- 400 a year, for a pneumatic pallet lifter.
- It captures the headed end of a push rod under an aluminium lift plate, so that the rod can also pull the plate down.
- The rod's head has a collar 22 mm across and 4 thick, lying against the plate's underside. Below it is a 15 mm neck, 17 mm long overall from the plate, whose last 5 mm must stay free for a spanner.
- The head needs 1 mm of play to each side and 2.5 mm downwards.
- Two M5 x 16 screws come down through the plate, 33 mm apart across the rod's axis, and reach 8.5 mm below its underside.
- Pull: 1.75 kN at 6 bar.

The pull runs from the collar into a shoulder and up through two screws. The flange is therefore a stepped ring, turned from free-cutting steel and zinc-plated.

The upper recess is 24 mm across and 6.5 deep: the collar plus its play. The lower hole is 17 mm, which gives the neck 1 mm all round. Total thickness is 12 mm, so the neck's last 5 mm stand free, and 5.5 mm of steel remain under the recess to carry the collar.

The outside is 42 mm. That leaves 2 mm of wall on each side of the M5 threads, towards the recess and towards the rim. The threads go right through, so the screws can't bottom.

The recess is bored in the same chucking as the face that seats on the plate, so its depth, and with it the play, is measured directly from that face.

The part in FreeCAD (millimetres):

```python
"""Rod flange. Shuts the rod head in under the lift plate, with play."""

import math
import FreeCAD as App
import Part
from FreeCAD import Vector

LEAD_IN = 0.5
FLANGE_D, FLANGE_T, FLANGE_CIRCLE = 42, 12, 33
ROD_HEAD_D = 22
ROD_HEAD_T = 4
ROD_NECK_D = 15
FLOAT_SIDE, FLOAT_END = 1, 2.5  # the head's play in its flange: more than a cylinder can stand off its place, or differ in stroke


def polar(radius, angle, about=(0, 0)):
    return about[0] + radius * math.cos(math.radians(angle)), about[1] + radius * math.sin(math.radians(angle))


def circle_of(count, diameter, start=0, about=(0, 0)):
    return [polar(diameter / 2, start + 360 * k / count, about) for k in range(count)]


def chamfered(corners):
    """The (radius, z) points of a turned wall, from its corners (diameter, z) or (diameter, z, chamfer); both ends run out into faces."""
    points = []
    for k, (d, z, *cut) in enumerate(corners[1:-1], 1):
        for other in (corners[k - 1], corners[k + 1]) if cut else ():
            dr, dz = (other[0] - d) / 2, other[1] - z
            points.append((d / 2 + cut[0] * dr / math.hypot(dr, dz), z + cut[0] * dz / math.hypot(dr, dz)))
        if not cut:
            points.append((d / 2, z))
    return points


def outside(*corners):
    return chamfered([(0, corners[0][1]), *corners, (0, corners[-1][1])])


def inside(*corners):
    return chamfered([(2 * corners[0][0], corners[0][1]), *corners, (2 * corners[-1][0], corners[-1][1])])


FLANGE_HOLES = circle_of(2, FLANGE_CIRCLE, 45)
FLANGE_OUT = outside((FLANGE_D, 0, LEAD_IN), (FLANGE_D, -FLANGE_T, 1))
FLANGE_IN = inside((ROD_HEAD_D + 2 * FLOAT_SIDE, 0, LEAD_IN), (ROD_HEAD_D + 2 * FLOAT_SIDE, -ROD_HEAD_T - FLOAT_END),
                   (ROD_NECK_D + 2 * FLOAT_SIDE, -ROD_HEAD_T - FLOAT_END), (ROD_NECK_D + 2 * FLOAT_SIDE, -FLANGE_T, LEAD_IN))

points = [Vector(r, 0, z) for r, z in FLANGE_OUT + FLANGE_IN[::-1]]
profile = Part.Face(Part.makePolygon(points + points[:1]))
flange = profile.revolve(Vector(0, 0, 0), Vector(0, 0, 1), 360)
for x, y in FLANGE_HOLES:
    flange = flange.cut(Part.makeCylinder(5 / 2, FLANGE_T, Vector(x, y, -FLANGE_T)))

result = flange
Part.show(result)
```
